This part holds one rotor blade of an unmanned helicopter and lets it change pitch on a fixed spindle. Distances run outward from the rotor's axis, in mm. We need 240 a year.

- Spindle: diameter 10, ends at 74.
- Inner radial bearing: 10 x 19 x 5, starting at 26.
- Outer radial bearing: the same, ending at 62.3.
- Thrust bearing: 10 x 24 x 9, ending at 74, on a 24 x 2.5 washer. It must be reachable for grease.
- Blade: held by an M8 bolt at 105, between bushes 17.9 thick overall. Its round root has a radius of 17 and must swing for folding. The blade rises outward by 3 degrees.
- Pitch arm: on the leading side, on a flat 12 from the spindle's axis, with M3 screws at 38 and 49.

The blade pulls outward with 3.8 kN at 1,200 rpm. The grip rocks once a turn, so fatigue matters.

All the bearings share one axis, so the grip is turned from 7075 bar and the fork and flat are milled after. It is 26 mm in diameter over the inner bearing and grows to 35 mm at the fork.

The thrust bearing's 24.5 mm bore runs right out through the fork. Bearing and washer go in from the blade's end and can be greased there once the blade is off. The washer rests on the step down to the outer radial bearing's seat.

Beside that step the wall is 2.9 mm thick: 3,800 N / 252 mm² = 15 MPa. Across the bolt hole the two fork arms keep about 193 mm², or 20 MPa, low enough for a part that is loaded on every flight.

The slot is 18 mm wide, which leaves 0.1 mm before the bolt clamps the bushes. It is cut at the blade's 3 degrees and reaches 21 mm inward of the bolt, so the 17 mm root can swing.

Between the bearings the bore shrinks to 14 mm, which gives the pitch arm's screws 5 mm of thread.

The part in OpenSCAD (millimetres):

```openscad
// Grip.

$fn = 96;
eps = 0.01;

GRIP_BEARING = [10, 19, 5, 12.9];
LEAD_IN = 0.4;  // chamfer of a seat
BOND = 0.02;    // its play for retaining compound
GRIP_SEAT = GRIP_BEARING[1] + BOND;
CONE = 3;
BLADE_BOLT = 105;
FORK = 18;
BOLT_HOLE = 8.1;
SPINDLE_HALF = 74;
GRIP_X = 26;
GRIP_R = 13;
FORK_R = 17.5;
FORK_FLAT = 16;
FORK_DEPTH = 21;
ARM_SEAT = 12;
ARM_END = 55;
ARM_SCREWS = [38, 49];
THRUST_BEARING = [10, 24, 9];
THRUST_SPACER = [13, 24, 2.5];
THRUST_BORE = 24.5;
THRUST_AT = SPINDLE_HALF - THRUST_BEARING[2];
THRUST_X = THRUST_AT - THRUST_SPACER[2];
OUTER_BEARING_X = THRUST_X - 0.2 - GRIP_BEARING[2];

// The point that lies by from a towards b.
function toward(a, b, by) = a + (b - a) * by / norm(b - a);

// The profile with a chamfer at each of those corners.
function broken(profile, corners, by = LEAD_IN) =
    let (n = len(profile))
    [for (k = [0 : n - 1])
        each (len(search(k, corners)) > 0
            ? [toward(profile[k], profile[(k + n - 1) % n], by),
               toward(profile[k], profile[(k + 1) % n], by)]
            : [profile[k]])];

GRIP_END = BLADE_BOLT + FORK_R + 1;

// (radius, place along the axis)
GRIP_PROFILE = broken([
    [GRIP_SEAT / 2, GRIP_X],
    [GRIP_R, GRIP_X],
    [GRIP_R, ARM_END + 2],
    [GRIP_R + 2, ARM_END + 6],
    [FORK_R, BLADE_BOLT - FORK_DEPTH - 2],
    [FORK_R, GRIP_END],
    [THRUST_BORE / 2, GRIP_END],
    [THRUST_BORE / 2, THRUST_X],
    [GRIP_SEAT / 2, THRUST_X],
    [GRIP_SEAT / 2, OUTER_BEARING_X],
    [7, OUTER_BEARING_X],
    [7, GRIP_X + GRIP_BEARING[2]],
    [GRIP_SEAT / 2, GRIP_X + GRIP_BEARING[2]]
], [0, 1, 8]);

module fork_place() {
    translate([BLADE_BOLT, 0, 0]) rotate([0, -CONE, 0]) children();
}

module arm_flat() {
    translate([GRIP_X - 6, -20, -14])
        cube([ARM_END + 2 - (GRIP_X - 6), 20 - ARM_SEAT, 28]);
}

module fork_slot(r = 4.2) {
    rotate([90, 0, 0])
        linear_extrude(40, center = true)
            hull() {
                for (side = [-1, 1])
                    translate([-FORK_DEPTH + r, side * (FORK / 2 - r)]) circle(r);
                translate([0, -FORK / 2]) square([24, FORK]);
            }
}

module fork_flat() {
    translate([-FORK_DEPTH, -16, FORK_FLAT])
        cube([FORK_DEPTH + 24, 32, 20 - FORK_FLAT]);
}

// Rounds the end of the fork about the blade bolt.
module fork_end() {
    linear_extrude(40, center = true)
        difference() {
            translate([0, -20]) square([30, 40]);
            circle(FORK_R - 0.5);
        }
}

difference() {
    rotate([0, 90, 0]) rotate_extrude() polygon(GRIP_PROFILE);

    arm_flat();
    fork_place() {
        fork_slot();
        fork_flat();
        mirror([0, 0, 1]) fork_flat();
        fork_end();
        cylinder(d = BOLT_HOLE, h = 40, center = true);
    }
    for (x = ARM_SCREWS)
        translate([x, -ARM_SEAT - eps, 0])
            rotate([-90, 0, 0]) cylinder(d = 3, h = ARM_SEAT + eps);
}
```
